A drone's battery case slides in from the tail, and its lid also closes the gap in the drone's back. Datum: middle of the case's front face, on its rails; y rearward, z up.

- Tray below: rim at z 10, outline 23 x 62.5 mm, corners rounded by 1.5 mm in front and 5 mm behind, walls 1 mm. A socket 6 mm wide fills the middle of its front wall.
- Ribs in the drone's roof hold the case down: their undersides lie at z 11.2.
- Gap in the back: 23.7 mm wide, from y 47.9 to the tail. The back's crest there lies near z 19.5.
- Fingers must be able to pull with 15 N, also when damp.
- The case holds a lithium cell and must not be opened by the user.
- 100,000 a year and spares.

The lid is a 1 mm plate, so its top lies at z 11 and passes under the roof's ribs with 0.2 mm to spare. A chamfer of 1 x 0.5 mm on its front edge leads it in.

Users must not open the case, which rules out clips and screws. I weld the lid on ultrasonically, and ABS to ABS takes that well. A sharp ridge, 0.5 mm wide and 0.3 mm high, runs along the middle of the tray's rim and melts first. It stops short of the socket. Small lips inside the rim place the lid sideways before welding and stop it from sliding forward. They can't stop it from sliding rearward, which would take the ridge off the rim, so two ribs inside the dome's rear wall do. These are 0.6 mm wide at their tips and 1 mm deep, 4 mm to each side of the middle; they reach 0.7 mm below the rim and stay 0.09 mm clear of the tray's rear wall. Upward they run into the dome's roof, as ribs that ended lower would lock the mould's core in. The front lips' outer corners have chamfers of 0.3 mm: square ones would cut 0.05 mm into the tray's inside corners, which have a radius of 0.5 mm.

From y 48.2 the lid rises into a dome that fills the gap, with 0.4 mm of air round its foot and, as its walls lean by 2°, 0.5 to 0.6 mm at the back's surface. Its top reaches about z 21, slightly above the back, so fingers find it. Four cross ribs, 11 mm long and 0.35 mm high, improve the grip; a pull of 15 N with damp fingers is to be tested. The dome is hollow from below with walls of about 1 mm, which saves mass at the tail and prevents sinks.

The part in build123d (millimetres):

```python
"""Battery lid. The datum, the middle of the case's front face on its rails, lies at y = -8, z = 13.75 here."""

import math
from build123d import *

WALL = 1.0
DRAFT = 0.7  # the plate's edge and the lips
SIDES = (1, -1)
BELLY = 12.6
PACK_W, PACK_Y, PACK_CORNERS = 23, (-8, 54.5), (1.5, 5)
RAIL_H = 0.15
CELL_SIZE = (20, 41.5, 8)
CELL_SWELL = 1  # free room over the cell
PACK_Z = BELLY + WALL + RAIL_H
PACK_SPLIT = PACK_Z + WALL + CELL_SIZE[2] + CELL_SWELL
PACK_TOP, PACK_NOSE = PACK_SPLIT + WALL, (1, 0.5)  # length and height of the lid's lead-in
RIDGE_W, RIDGE_H = 0.5, 0.3  # energy director for the ultrasonic weld
TAIL_Y, TAIL_CORNER, TAIL_DOME = 40.2, 4, (45.5, 17.5, 34.7)  # dome: y of its middle, radius, top
GRIP_Y, GRIP_PITCH, GRIP_COUNT, GRIP_L = 42.3, 1.6, 4, 11
PLUG_SIZE = (6, 5, 4)


def lean(height, draft=DRAFT):
    return abs(height) * math.tan(math.radians(draft))


def tapered(plan, root, tip, draft=DRAFT):
    """A flat sketch raised from height root to height tip, narrowing by the draft."""
    prism = Solid.extrude((Pos(0, 0, root) * plan).faces()[0], (0, 0, tip - root))
    return prism.draft(prism.faces().sort_by(Axis.Z)[1:-1], Plane((0, 0, root), z_dir=(0, 0, tip - root)), draft)


def oblong(xs, ys, corner=0.0):
    """A rectangle that spans xs and ys; a slot, if its corners are half its width."""
    width, length = abs(xs[1] - xs[0]), abs(ys[1] - ys[0])
    with BuildSketch() as plan:
        with Locations((sum(xs) / 2, sum(ys) / 2)):
            if corner > min(width, length) / 2 - 0.01:
                SlotOverall(max(width, length), min(width, length), rotation=90 * (length > width))
            elif corner:
                RectangleRounded(width, length, corner)
            else:
                Rectangle(width, length)
    return plan.sketch


def about(width, middle=0.0):
    return middle - width / 2, middle + width / 2


def rib(xs, ys, root, tip, draft=DRAFT):
    """A drafted block that spans xs and ys at its tip."""
    grow = 2 * lean(tip - root, draft)
    return tapered(oblong(*(about(abs(b - a) + grow, (a + b) / 2) for a, b in (xs, ys))), root, tip, draft)


def block(xs, ys, zs):
    return Solid.make_box(*(abs(b - a) for a, b in (xs, ys, zs)), Plane((min(xs), min(ys), min(zs))))


def rounded_plan(width, ys, corners, inset=0.0):
    """A rectangle about x = 0 with one corner radius in front and another behind."""
    with BuildSketch() as plan:
        with Locations((0, sum(ys) / 2)):
            Rectangle(width - 2 * inset, ys[1] - ys[0] - 2 * inset)
        for end, radius in zip((0, -1), corners):
            fillet(plan.vertices().group_by(Axis.Y)[end], max(radius - inset, 0.4))
    return plan.sketch


def pack_plan(inset=0.0):
    return rounded_plan(PACK_W, PACK_Y, PACK_CORNERS, inset)


def tail(wall):
    """The domed grip that closes the back, or the room inside it."""
    y, radius, top = TAIL_DOME
    return Solid.make_sphere(radius - wall, Plane((0, y, top - radius), x_dir=(0, 0, -1), z_dir=(0, 1, 0)))


def weld_ridge():
    """A sharp ridge under the lid, along the middle of the tray's rim; it melts away into the weld."""
    base = [Pos(0, 0, PACK_SPLIT) * pack_plan((WALL - way * RIDGE_W) / 2).wire() for way in SIDES]
    crest = [Pos(0, 0, PACK_SPLIT - RIDGE_H) * pack_plan((WALL - way * 0.05) / 2).wire() for way in SIDES]
    outer, inner = (Solid.make_loft(pair, ruled=True) for pair in zip(base, crest))
    return outer - inner - block(about(PLUG_SIZE[0] + 1), about(4, PACK_Y[0]), about(2, PACK_SPLIT))


def tail_plan(inset):
    return tapered(rounded_plan(PACK_W, (TAIL_Y, PACK_Y[1]), (TAIL_CORNER, PACK_CORNERS[1]), inset), PACK_SPLIT, 38, 2)

grip = tail_plan(0.05) & tail(0)
with BuildPart() as ribs:
    for k in range(GRIP_COUNT):
        y = GRIP_Y + k * GRIP_PITCH
        add(block((-GRIP_L / 2, GRIP_L / 2), (y - 0.35, y + 0.35), (30, 38)))
    add(tail(-0.35), mode=Mode.INTERSECT)
with BuildPart() as lid:
    add(tapered(pack_plan(), PACK_SPLIT, PACK_TOP))
    with BuildSketch(Plane.YZ):  # lead-in at its nose
        with Locations((PACK_Y[0], PACK_TOP)):
            Polygon((0, -PACK_NOSE[1]), (PACK_NOSE[0], 0), (0, 0), align=None)
    extrude(amount=PACK_W / 2, both=True, mode=Mode.SUBTRACT)
    add(grip.fillet(0.9, [edge for edge in grip.edges() if edge.bounding_box().min.Z > PACK_SPLIT + 1]))
    add(ribs.part)
    add(weld_ridge())
    add(tail_plan(WALL + 0.1) & tail(WALL), mode=Mode.SUBTRACT)
    for side in SIDES:  # lips that locate the lid for welding
        lip = rib((side * 4.5, side * (PACK_W / 2 - WALL - 0.12)), (PACK_Y[0] + WALL + 0.12, PACK_Y[0] + WALL + 1.1), PACK_SPLIT, PACK_SPLIT - 1.2)
        corner = max(lip.edges().sort_by(Axis.Z)[4:-4], key=lambda edge: side * edge.center().X - edge.center().Y)
        add(lip.chamfer(0.3, None, [corner]))  # clears the tray's rounded inside corner
        add(rib((side * (PACK_W / 2 - WALL - 1.1), side * (PACK_W / 2 - WALL - 0.12)), (TAIL_Y + 0.3, TAIL_Y + 1.2), PACK_SPLIT, PACK_SPLIT - 0.7))
        # a rib on the dome's rear wall stops the lid from sliding rearward; it runs up into the roof, so that the core can leave
        add(rib(about(0.6, side * 4), (PACK_Y[1] - WALL - 1.1, PACK_Y[1] - WALL - 0.1), 34, PACK_SPLIT - 0.7) & tail(WALL / 2))

result = lid.part
```
